The rear frame of a folding step ladder leans 17.5°, and this is its left side rail, 20,000 a year, flared 2.3° outward towards the floor. Measured up the frame from the floor and forward from the rail's back, 8 mm pins turn in its web at 1,122 mm (spreader) and 2,063 mm (hinge), both 17 mm forward; 40 mm wide cross members lie on its back, centred at 270, 875, 1,803 and 2,074 mm, and diagonals meet it at 822 and 1,695 mm. A rubber foot covers its end, 7 mm above the floor, held by a 5 mm pin. Folded, a front rail lies 4 mm inside the web, from 30 mm forward of the back. The foot carries 240 N, 332 mm behind the spreader pin, and may slide.

The sliding foot makes this prop a beam: 240 N x 332 mm = 80 N m at the spreader pin. The folded front rail rules out a second flange at the front edge, so the section is an angle, extruded in 6061-T6, with a 40 mm web, a 22 mm flange and 1.6 mm walls.

A plain angle would see about 128 MPa at its free edge. A bulb there, 10 mm wide and 3.2 mm thick, lowers that to about 80 MPa and still clears the front rail. It also brings the neutral axis to about 17 mm from the back, on the line of the pin holes, so the holes cost little strength.

The flange gives the bracing a flat seat, with ten 5 mm holes for blind rivets 13 mm from the web's outside. The pins turn in 8.2 mm holes. The foot end is mitred level, and the head ends flush with the top cross member.

The model, in FreeCAD:

```python
"""Left rear rail."""

import FreeCAD as App
import Part
from FreeCAD import Vector
from math import cos, radians, sin, tan

LEFT = -1
HALF_WIDTH = 256  # over the front rails, at the floor
LEAN, REAR_LEAN, FLARE = 15, 17.5, 2.3
EDGE_R = 0.4  # least corner of an extrusion die
REAR_DEPTH, REAR_FLANGE = 40, 22
REAR_WALL = 1.6
HEEL_R = 1.5
BULB_WIDTH, BULB_T = 10, 3.2  # inside the free edge of a rear web, which is pulled hardest when the feet slide
RIVET_LINE = 13  # from the outside of a web to the rivets in its flange
HINGE_HEIGHT = 1962
REAR_PINS = 17  # from the back of the rear rails to hinge and spreader pins
REAR_HEAD = 31  # rear rail above the hinge
HINGE_GAP = 2.4  # from bracket to rear web; the frame floats on the shoulders and stops at the rivet heads
STRIP_WIDTH = 40
STRIP_T = 1.2
CROSS_MEMBERS, CROSS_RIVETS = (270, 875, 1803), 20  # a fourth lies flush with the rail heads
DIAGONALS = 822, 1695  # where their middles cross the rivet line of the left rail
SPREADER_HEIGHT, FRONT_PIN = 1065, 40  # FRONT_PIN lies forward of the front rail's back
LINK_T = 3
FLARE_GAP = 0.35  # pins lie parallel to the hinge, so a washer meets a flared web at its rim
FOOT_WALL = 4
FOOT_RIVET_HEIGHT = 18
SOLE = 7
BLIND_HOLE = 5
LINK_WASHER_T, THIN_WASHER_T, KNEE_WASHER_T = 1.6, 1, 2
PIN_D = 8
PIN_PLAY = 0.2
TAIL_HOLE = 5.1
PIVOT_RIVET_LENGTH, LINK_RIVET_LENGTH = 5, 4
STOCK, HOLE_DEPTH = 2300, 9  # longer than any profile, deeper than any hole in one has to go
TAPER = tan(radians(FLARE))
X, Y, Z = Vector(1, 0, 0), Vector(0, 1, 0), Vector(0, 0, 1)


def along(lean, x, height):
    """How far up a leaning frame a point lies, x in front of the frame's back and at a height over the floor."""
    return (height + x * sin(radians(lean))) / cos(radians(lean))


def at(x, y, z, axis=Z, angle=0):
    """Placement at a point, turned about an axis through it."""
    return App.Placement(Vector(x, y, z), App.Rotation(axis, angle))


FRONT_PIN_Z, REAR_PIN_Z = along(-LEAN, FRONT_PIN, SPREADER_HEIGHT), along(REAR_LEAN, REAR_PINS, SPREADER_HEIGHT)
FRONT_LINK_Y = HALF_WIDTH - FRONT_PIN_Z * TAPER + FLARE_GAP + LINK_WASHER_T
REAR_LINK_Y = FRONT_LINK_Y + LINK_T + KNEE_WASHER_T
REAR_HALF_WIDTH = REAR_LINK_Y - THIN_WASHER_T - FLARE_GAP + REAR_PIN_Z * TAPER
REAR_HINGE = along(REAR_LEAN, REAR_PINS, HINGE_HEIGHT)

# The rear frame leans: x runs forward from its back, z up between its rails from the floor.
REAR = at(0, 0, HINGE_HEIGHT, Y, REAR_LEAN) * at(-REAR_PINS, 0, -REAR_HINGE)
RAIL = REAR * at(0, LEFT * REAR_HALF_WIDTH, 0, X, LEFT * FLARE)

BRACKET_Y = REAR_HALF_WIDTH - REAR_HINGE * TAPER - REAR_WALL - HINGE_GAP
PIN_B = (REAR * at(REAR_PINS, 0, REAR_PIN_Z)).Base
CROSS_Z = [*CROSS_MEMBERS, REAR_HINGE + REAR_HEAD - STRIP_WIDTH / 2]


def seat(x, z):
    """Where the head of a rivet through a flange bears, facing out."""
    y = LEFT * (REAR_HALF_WIDTH - z * TAPER - RIVET_LINE)
    return REAR * at(x, y, z, Y, -90)


brace_seats = [seat(-STRIP_T, z + k * CROSS_RIVETS / 2) for z in CROSS_Z for k in (-1, 1)]
brace_seats += [seat(0, z) for z in DIAGONALS]

# In the rail's own coordinates
foot_seat = at(
    REAR_DEPTH / 2, LEFT * FOOT_WALL, along(REAR_LEAN, REAR_DEPTH / 2, FOOT_RIVET_HEIGHT),
    X, -LEFT * 90,
)

# Parallel to the hinge
hinge_pin = at(0, LEFT * (BRACKET_Y + PIVOT_RIVET_LENGTH), HINGE_HEIGHT, X, -LEFT * 90)
rear_pin = at(PIN_B.x, LEFT * (REAR_LINK_Y - LINK_RIVET_LENGTH), PIN_B.z, X, LEFT * 90)

to_rail = RAIL.inverse()
holes = {
    BLIND_HOLE: [to_rail * place for place in brace_seats],
    TAIL_HOLE: [foot_seat],
    PIN_D + PIN_PLAY: [to_rail * hinge_pin, to_rail * rear_pin],
}


def long_edges(shape, heel):
    """The edges along the bar: the one at the heel, or all the others."""
    edges = [e for e in shape.Edges if e.BoundBox.ZLength > STOCK / 2]
    return [e for e in edges if (abs(e.Vertexes[0].X) + abs(e.Vertexes[0].Y) < 1e-4) == heel]


neck = REAR_DEPTH - BULB_WIDTH
profile = Part.makePolygon([
    Vector(0, 0, 0),
    Vector(REAR_DEPTH, 0, 0),
    Vector(REAR_DEPTH, BULB_T, 0),
    Vector(neck, BULB_T, 0),
    Vector(neck - BULB_T + REAR_WALL, REAR_WALL, 0),
    Vector(REAR_WALL, REAR_WALL, 0),
    Vector(REAR_WALL, REAR_FLANGE, 0),
    Vector(0, REAR_FLANGE, 0),
    Vector(0, 0, 0),
])
bar = Part.Face(profile).extrude(Vector(0, 0, STOCK))
bar = bar.makeFillet(EDGE_R, long_edges(bar, heel=False))
bar = bar.makeFillet(HEEL_R, long_edges(bar, heel=True))

# The foot is cut level with the floor, the head square to the frame
below = Part.makeBox(STOCK, STOCK, STOCK)
below.Placement = to_rail * at(-STOCK / 2, -STOCK / 2, SOLE - STOCK)
above = Part.makeBox(STOCK, STOCK, STOCK)
above.Placement = to_rail * REAR * at(-STOCK / 2, -STOCK / 2, REAR_HINGE + REAR_HEAD)
bar = bar.cut(below).cut(above)

for d, places in holes.items():
    for place in places:
        bar = bar.cut(Part.makeCylinder(d / 2, HOLE_DEPTH, place.Base, place.Rotation.multVec(-Z)))

result = bar
Part.show(result)
```
